Each battery of a camera drone shows its charge by four lamps and is switched on by one button; this part covers both in the pack's front wall. Measured from the wall's inner face and the pack's centre line, the 1.5 mm wall has four upright slots of 3.2 × 11.2 mm at -22, -12, -2 and +8 mm, and a round opening of 14.2 mm at +27. The circuit board's face lies 4.9 mm behind the wall, with the lamps on it and a push switch at +27 whose top is 2.4 mm behind the wall. Screw posts of 4.6 mm diameter stand between wall and board at -31 and +16. The part must pass the light, work under a gloved finger and keep field dust out. The space behind the wall is 39 mm high, and 1,800 are needed a year.

Light has to come through and a finger has to push through, so one piece of translucent silicone does both. It is pressed in a mould that parts behind the mat.

The mat is 1.2 mm thick and covers all five openings from behind. Four bars and a 14 mm button rise from it through the wall with 0.1 mm of play all round, and stand 0.2 mm proud. A dimple 6 mm wide marks the button.

Nothing fastens it. Two ribs, 2 mm thick, reach from the mat to the board and hold the mat against the wall. They run above and below the openings, 20 mm apart, so the mat between them can flex under the button. A 4 mm stud behind the button ends 0.3 mm short of the switch, so the switch is not held down at rest. A 5.2 mm hole lets the post at +16 through, and the mat ends short of the other.

The ribs are 4 mm tall from the back of the mat, so that the board squeezes them. With ribs of 3.7 mm, rib and mat would add up to 3.7 + 1.2 = 4.9 mm, which is just the room between wall and board, and a mat moulded slightly thin would lie loose and let dust in behind it. Now they add up to 4 + 1.2 = 5.2 mm, which the board presses together by 0.3 mm.

That alone does not keep the dust out, for the ribs press only above and below the openings. Beside the button the mat laps the wall by 35.5 - 34.1 = 1.4 mm at its end and by 19.9 - 18.6 = 1.3 mm toward the hole for the post, and a push on the button lifts it off the wall there. So a soft clear polyurethane film, 0.15 mm thick, is also stuck on the outside of the wall over all five openings once the pack is closed, with no adhesive over the button, which is pushed through it. The film is 24 mm high and reaches from -27.5 to +36.5 mm, just short of a groove in the wall's face at +36.8. It laps the wall by 36.5 - 34.1 = 2.4 mm there, and by more on its other sides. The model does not have this film yet.

CAD program (CadQuery, mm):

```python
"""Keypad. Clear silicone: four light bars and the power button, on a mat whose ribs stand on the board.
x points out through the wall, whose inner face lies at x = 197.5; y is measured from the pack's centre line, and z is up."""

import cadquery as cq

BOARD = 1.6
PACK_FACE = 199
PACK_WALL = 1.5
GAUGE_Y, GAUGE_W, GAUGE_H, BUTTON_Y, BUTTON_D = (-22, -12, -2, 8), 3, 11, 27, 14
GAUGE_BOARD_X, GAUGE_SCREWS_Y = 191, (-31, 16)


def wall_plane(x):
    """A workplane across x, with y to its right and z up."""
    return cq.Workplane("YZ", origin=(x, 0, 0))


inner, board = PACK_FACE - PACK_WALL, GAUGE_BOARD_X + BOARD

y0, y1 = GAUGE_Y[0] - 4, BUTTON_Y + 8.5
mat = (
    wall_plane(inner)
    .center((y0 + y1) / 2, 0)
    .rect(y1 - y0, 24)
    .extrude(-1.2)
    .edges("|X")
    .fillet(2)
    .cut(wall_plane(inner).center(GAUGE_SCREWS_Y[1], 0).circle(2.6).extrude(-1.2))
)

# a clear film on the wall's outside, not drawn yet, covers them
bars = (
    wall_plane(inner)
    .pushPoints([(y, 0) for y in GAUGE_Y])
    .slot2D(GAUGE_H, GAUGE_W, 90)
    .extrude(PACK_WALL + 0.2)
)
button = wall_plane(inner).center(BUTTON_Y, 0).circle(BUTTON_D / 2).extrude(PACK_WALL + 0.2)

# the board squeezes them by 0.3
y0, y1 = GAUGE_Y[0] - 2, BUTTON_Y + 6
ribs = (
    wall_plane(board - 0.3)
    .pushPoints([((y0 + y1) / 2, s * 11) for s in (1, -1)])
    .rect(y1 - y0, 2)
    .extrude(inner - 1 - (board - 0.3))
)

# rests 0.3 off the switch
plunger = wall_plane(inner - 1).center(BUTTON_Y, 0).circle(2).extrude(-1.1)

dimple = wall_plane(PACK_FACE + 0.2).center(BUTTON_Y, 0).circle(3).extrude(-0.4)

result = mat.union(bars).union(button).union(ribs).union(plunger).cut(dimple)
```
